An inertial sensor at the centre of a small robot must sit level and firmly on the deck, or its heading drifts. Its board measures 16 × 30 × 1.6 mm. From the board's centre, two M3 holes lie 6 mm towards one end and 4.5 mm to either side, above M3 threads in the deck that are 4 mm deep; a row of six pins at 2.54 mm pitch crosses it 13 mm from the centre, at the same end, with solder joints up to 1.5 mm high underneath. The board weighs 3 g, so even a hard knock loads it with less than 1 N. Five holders a year are enough.

Screwed straight to the deck, the board would rock on its solder joints. A flat block between them solves this: PETG, printed with its pocket up.

The pocket, 19 × 4 mm and 2 mm deep, lies under the pin row. It is longer than the row's 12.7 mm between outer pins and clears the joints by 0.5 mm. The rest of the top face is flat and carries the board.

At 5 mm high, the block lets an M3 × 10 screw pass through it and the board and still reach 3.4 mm into the deck's 4 mm thread. Both holes are plain 3.4 mm, so the two screws hold board and block together. Both screws sit near the pin end, where the plug pulls. The block is 25 × 35 mm, larger than the board on every side, so the board's free end is supported too.

CAD program (CadQuery, mm):

```python
"""Sensor holder. A block that keeps the sensor level; the pocket clears its solder joints."""

import cadquery as cq

M3_CLEAR = 3.4
IMU_HOLDER = (25, 35, 5)
IMU_HOLES = [(-4.5, 6), (4.5, 6)]

w, l, h = IMU_HOLDER

pocket = (
    cq.Workplane("XY", origin=(0, 13, h - 2))
    .box(w - 6, 4, 2, centered=(True, True, False))
    .edges("|Z")
    .fillet(1)
)

result = (
    cq.Workplane("XY")
    .box(w, l, h, centered=(True, True, False))
    .edges("|Z")
    .fillet(1.5)
    .cut(pocket)
    .faces(">Z")
    .workplane(origin=(0, 0, h))
    .pushPoints(IMU_HOLES)
    .hole(M3_CLEAR)
)
```
